- Purpose: shows the battery's charge on the left flank of a small indoor drone, in four steps, lit from behind.
- Datum: floor under the drone's centre; x to its left, y to the tail, z up, mm.
- Opening in the flank: corners at (y, z) 35.0, 27.7; 49.6, 25.7; 49.3, 20.8; 35.4, 21.3, cut straight through along x. The ABS wall is about 1.3 thick here and leans inward toward the top, with its outer face near x 13 at z 24.
- Four blue LEDs in a row along y, at x 10.2 on a board whose top is at z 19.2, shine up from inside.
- The outside must be flush with the flank. The piece is fitted from inside, before the LED board.
- Load: a fingertip must not push it in.
- Dry rooms, 10 to 35 °C.
- 100,000 a year.

The window has to pass light, follow a curved flank and resist a finger. Polycarbonate, moulded in translucent blue, does this in one piece and needs no separate filter.

The outer part is 0.15 mm smaller than the opening all round and takes the flank's own curve, so it ends flush. Behind the wall a rim reaches 0.9 mm past the opening. It gives the adhesive a face to hold, and sets the depth as the piece is pressed outward. A finger pushes against this bond alone, so its strength is to be tested.

Three grooves, 0.6 mm wide at 3.5 mm pitch and slanted 14 degrees, divide the face into four bars. They stop about halfway through the wall's depth, so the bars stay joined behind and go in as one piece. The back is one flat plane, leaning about 26 degrees with the flank, which keeps that side of the mould simple.

The part in build123d (millimetres):

```python
"""Left window. Four slanted bars, flush with the flank, on a rim that lies against its inside."""

import functools
import math
from build123d import *

WALL = 1.0
COVE = 0.5
ROOT_R = 0.3
SEAM = 14.0  # underside of the airframe, top of the belly cover
ROTOR_X, ROTOR_Y = 50.0, 38.0
SPINE = [(-90, 43.8), (-63, 44.3), (-36, 43.8), (-9, 40.9), (18, 36.7), (45, 31.7), (72, 25.4), (99, 17.6)]  # y, z of the crown
CROWN, CROWN_X, BEVEL = 1.2, 20.0, 4.0
HULL = [  # y; x and z of the spine's edge; x and z of the knee between flank and shoulder; z at the shoulder's tip
    (-45, 13.0, 42.0, 15.0, 15.5, 15.0),
    (-30, 13.0, 41.0, 15.0, 16.0, 15.0),
    (-15, 12.7, 39.4, 15.6, 23.5, 19.0),
    (0, 12.2, 37.4, 15.8, 29.0, 22.8),
    (15, 11.6, 35.1, 15.8, 24.0, 19.0),
    (30, 10.9, 32.4, 16.0, 17.5, 15.0),
    (45, 10.3, 29.6, 16.0, 16.5, 15.5),
    (60, 9.6, 26.3, 15.0, 18.0, 17.0),
    (75, 8.8, 22.6, 14.0, 17.5, 17.0),
]
SHOULDER_X = 48.0
WAIST_Y = 12.0  # half the length of the hollow between two ducts
WAIST = [(19.0, 33.8, 0), (22.0, 35.3, 1.3), (25.0, 38.8, 4.4), (28.0, 44.3, 9.4)]  # the ducts' walls run on up the shoulders: z, radius, shift outward
TAIL_Y, TAIL = 33.0, [(40.0, 16.0), (37.8, 20.5), (34.5, 25.2)]  # centre of the round tail; radius, z
CREST_R, CREST_ARC = 7.0, 36  # the tail rounds over into the spine
CHEEK_REAR = -40.0
SPINE_BLEND = 2.5
ROOF_T = 1.1
PANE = [(35.0, 27.7), (49.6, 25.7), (49.3, 20.8), (35.4, 21.3)]  # the flank window's corners, y and z
PANE_AT, PANE_LEAN, PANE_RIM, PANE_PLAY, PANE_XS = (10.1, 42.3, 24.0), 26.0, 0.9, 0.15, (7.2, 16.2)  # its back
PANE_BARS, BAR_PITCH, BAR_SLANT, BAR_GAP = 4, 3.5, 14.0, 0.6


def slope(degrees):
    return math.tan(math.radians(degrees))


def polar(r, degrees, z=0.0):
    return Vector(r * math.cos(math.radians(degrees)), r * math.sin(math.radians(degrees)), z)


def across(y):
    """The plane across the fuselage at y, with x and z as the product has them; it faces the nose."""
    return Plane.XZ.offset(-y)


def radial(degrees):
    """The upright plane through a rotor's axis: radius and z."""
    return Plane(origin=(0, 0, 0), x_dir=polar(1, degrees), z_dir=polar(1, degrees - 90))


def both_sides(shape):
    return [shape, shape.mirror(Plane.YZ)]


def four_ducts(shape):
    """What is drawn round the front left rotor's axis, at all four rotors."""
    front = shape.translate((ROTOR_X, -ROTOR_Y, 0))
    return both_sides(front) + both_sides(front.mirror(Plane.XZ))


@functools.cache
def under_roof(drop=0.0):
    """All that lies under the crowned spine."""
    with BuildPart() as body:
        for y, z in SPINE:
            with BuildSketch(across(y)):
                with BuildLine():
                    eave = z - drop - CROWN
                    ThreePointArc((-CROWN_X, eave), (0, z - drop), (CROWN_X, eave))
                    Polyline((CROWN_X, eave), (ROTOR_X, eave), (ROTOR_X, 0), (-ROTOR_X, 0), (-ROTOR_X, eave), (-CROWN_X, eave))
                make_face()
        loft()
    return body.part


def hull_section(row, inset):
    y, edge_x, edge_z, knee_x, knee_z, tip_z = row
    edge = Vector(edge_x - 1.05 * inset, edge_z - 0.45 * inset)
    knee = Vector(knee_x - 1.1 * inset, knee_z - 1.2 * inset)
    tip = Vector(SHOULDER_X - 7 * inset, tip_z - 0.9 * inset)
    top, foot = edge + Vector(-BEVEL, BEVEL), Vector(tip.X + 0.2, SEAM - 3 - inset)
    with BuildSketch() as section:
        with BuildLine():
            Line(top, edge)
            Bezier(edge, edge + (knee - edge) * 0.7, knee, knee + (tip - knee) * 0.12, tip)
            Line(tip, foot)
            mirror(about=Plane.YZ)
            Line(top, (-top.X, top.Y))
            Line(foot, (-foot.X, foot.Y))
        make_face()
    return across(y) * section.sketch


@functools.cache
def duct_bore(inset):
    """The room that a duct takes out of the fuselage, round the front left rotor."""
    foot = (SEAM - 6, WAIST[0][1] - 0.25, 0)
    with BuildPart() as bore:
        for rows in ((foot, WAIST[0]), WAIST):
            for z, r, shift in rows:
                with BuildSketch(Plane.XY.offset(z - 0.8 * inset)):
                    with Locations((shift, 0)):
                        Circle(r + 1.05 * inset)
            loft()
    return bore.part


def behind_tail(inset):
    """All that lies behind the sloping tail."""
    with BuildPart() as room:
        with BuildSketch(radial(30)):
            with BuildLine():
                points = [(r - 1.1 * inset, z - 0.3 * inset) for r, z in TAIL]
                foot = (points[0][0] + 0.3, SEAM - 6)
                Line(foot, points[0])
                back = ThreePointArc(*points)
                crest = JernArc(back @ 1, back % 1, CREST_R - inset, CREST_ARC)
                top = crest @ 1 + Vector(-5, 5)
                Polyline(crest @ 1, top, (2 * TAIL_Y, top.Y), (2 * TAIL_Y, foot[1]), foot)
            make_face()
        revolve(axis=Axis.Z, revolution_arc=120)
    return room.part.translate((0, TAIL_Y, 0))


@functools.cache
def hull(inset=0.0):
    """Spine, flanks, shoulders and tail."""
    with BuildPart() as body:
        loft([hull_section(row, inset) for row in HULL])
        add(under_roof(inset * ROOF_T / WALL), mode=Mode.INTERSECT)
        spine = body.faces().filter_by(lambda f: abs(f.center().X) < 1).sort_by(Axis.Z)
        fillet(max(spine[-3:], key=lambda f: f.area).edges().sort_by(SortBy.LENGTH)[-2:], SPINE_BLEND - inset)
        for outside, radius in ((four_ducts(duct_bore(inset)), COVE), (behind_tail(inset), ROOT_R)):
            add(outside, mode=Mode.SUBTRACT)
            if inset == WALL:  # inside, the rear ducts' walls and the tail blend into the flanks
                fillet([e for e in body.edges(Select.NEW) if e.center().Z > SEAM and e.center().Y > WAIST_Y], radius)
        if not inset:
            split(bisect_by=across(CHEEK_REAR - 2), keep=Keep.BOTTOM)
    return body.part


def pane_prism(grow=0.0):
    """The left flank window's outline, through the flank."""
    with BuildPart() as prism:
        with BuildSketch(Plane.YZ.offset(PANE_XS[0])):
            with BuildLine():
                Polyline(*PANE, close=True)
            make_face()
            if grow:
                offset(amount=grow, kind=Kind.INTERSECTION)
        extrude(amount=PANE_XS[1] - PANE_XS[0], dir=(1, 0, 0))
    return prism.part


def pane_back():
    """The plane of the left window's back, facing out."""
    return Plane(origin=PANE_AT, x_dir=(0, 1, 0), z_dir=(1, 0.07, slope(PANE_LEAN)))


y, z = PANE_AT[1:]
with BuildPart() as rim:
    add(pane_prism(PANE_RIM))
    add(hull(WALL), mode=Mode.INTERSECT)
with BuildPart() as gaps:
    with BuildSketch(Plane.YZ.offset(PANE_XS[0] + 1)):
        with Locations((y, z)), GridLocations(BAR_PITCH, 0, PANE_BARS - 1, 1):
            Rectangle(BAR_GAP, 10, rotation=BAR_SLANT)
    extrude(amount=8)
    add(hull(WALL / 2), mode=Mode.SUBTRACT)
with BuildPart() as pane:
    add(pane_prism(-PANE_PLAY))
    add(hull(), mode=Mode.INTERSECT)
    add(gaps.part, mode=Mode.SUBTRACT)
    add(rim.part)
    split(bisect_by=pane_back())

result = pane.part
```
